On the shaft of a servo motor in a robot's base sits the small wheel of a spur pair, turning at up to 5000 rpm in oil and passing 4.8 N m, or 15 N m in a brake stop; fitters must be able to slide it off by hand to change the motor. Measured from the motor's flange, the 19 mm shaft has a 25 mm shoulder at 5 mm, a 6 mm wide key from 20 to 38 mm whose top is 12.0 mm from the axis, and ends at 40 mm with an M6 thread. The mating wheel has 85 teeth of module 2, pressure angle 20°, lies between 21 and 41 mm at 105 mm centres, and the piece has to pass a 46 mm opening; 60 a year.

With 85 teeth on the wheel, 105 mm centres leave 20 teeth here, 44 mm over the tips, which pass the 46 mm opening. The teeth run from 18 to 42 mm, so they overlap the wheel at both ends.

From 5 to 18 mm a plain 32 mm hub reaches back to the shoulder. It is smaller than the 35 mm tooth root, so the hob runs out freely.

I use 42CrMo4 with hardened teeth, since each of these meshes over four times as often as one on the wheel. Over the keyway's corners 4.8 mm remains below the root. In a brake stop the key carries about 1.6 kN, or 35 MPa on its side.

The bore is ground to a slip fit after hardening, with a lead-in at the shoulder end, so no puller is needed. The pinion stands 2 mm past the shaft's end: an M6 screw and washer then clamp it against the shoulder and don't bottom on the shaft.

The model, in FreeCAD:

```python
"""Pinion."""

import math
import FreeCAD as App
import Part
from FreeCAD import Vector

LEAD_IN = 0.5
MODULE = 2
BACKLASH = 0.08
PINION_TEETH = 20
GEAR_WIDTH = 20


def polar(r, angle):
    return Vector(r * math.cos(math.radians(angle)), r * math.sin(math.radians(angle)), 0)


def keyed(d, key_width, key_top, a, b):
    """A shaft with its key, or a bore with its keyway (DIN 6885), on +x."""
    shaft = Part.makeCylinder(d / 2, b - a, Vector(0, 0, a))
    key = Part.makeBox(key_top, key_width, b - a, Vector(0, -key_width / 2, a))
    return shaft.fuse(key).removeSplitter()


def gear_outline(teeth, pressure=20):
    """Involute teeth of MODULE, the first of them on +x."""
    pitch = MODULE * teeth / 2
    base, root, tip = pitch * math.cos(math.radians(pressure)), pitch - 1.25 * MODULE, pitch + MODULE

    def involute(r):
        a = math.acos(min(base / r, 1))
        return math.tan(a) - a

    def half(r):
        return math.degrees((math.pi * MODULE - BACKLASH) / 4 / pitch + involute(pitch) - involute(r))

    def flank(points):
        curve = Part.BSplineCurve()
        curve.interpolate(points)
        return curve.toShape()

    radii, edges = [root, (root + pitch) / 2, pitch, (pitch + tip) / 2, tip], []
    for i in range(teeth):
        a, b = 360 * i / teeth, 360 * (i + 1) / teeth
        edges += [
            flank([polar(r, a - half(r)) for r in radii]),
            Part.LineSegment(polar(tip, a - half(tip)), polar(tip, a + half(tip))).toShape(),
            flank([polar(r, a + half(r)) for r in reversed(radii)]),
            Part.LineSegment(polar(root, a + half(root)), polar(root, b - half(root))).toShape(),
        ]
    return Part.Wire(edges)


J1_SERVO_SHAFT, J1_SERVO_SHAFT_LENGTH, J1_SERVO_KEY = 19, 40, 6  # 1.5 kW
SHOULDER_HIGH = 5
PINION_PROUD = 2
PINION_BORE, PINION_KEYWAY, PINION_HUB = J1_SERVO_SHAFT, 12.3, 32
PINION_TOP = J1_SERVO_SHAFT_LENGTH + PINION_PROUD
PINION_Z = (PINION_TOP - GEAR_WIDTH - 4, PINION_TOP)


def make_pinion():
    gear = Part.Face(gear_outline(PINION_TEETH)).extrude(Vector(0, 0, PINION_Z[1] - PINION_Z[0]))
    gear.translate(Vector(0, 0, PINION_Z[0]))
    hub = Part.makeCylinder(PINION_HUB / 2, PINION_Z[0] - SHOULDER_HIGH, Vector(0, 0, SHOULDER_HIGH))
    pinion = gear.fuse(hub).removeSplitter()
    pinion = pinion.cut(keyed(PINION_BORE, J1_SERVO_KEY, PINION_KEYWAY, SHOULDER_HIGH, PINION_TOP))
    lead_in = Part.makeCone(PINION_BORE / 2 + LEAD_IN, PINION_BORE / 2, LEAD_IN, Vector(0, 0, SHOULDER_HIGH))
    return pinion.cut(lead_in)


result = make_pinion()
Part.show(result)
```
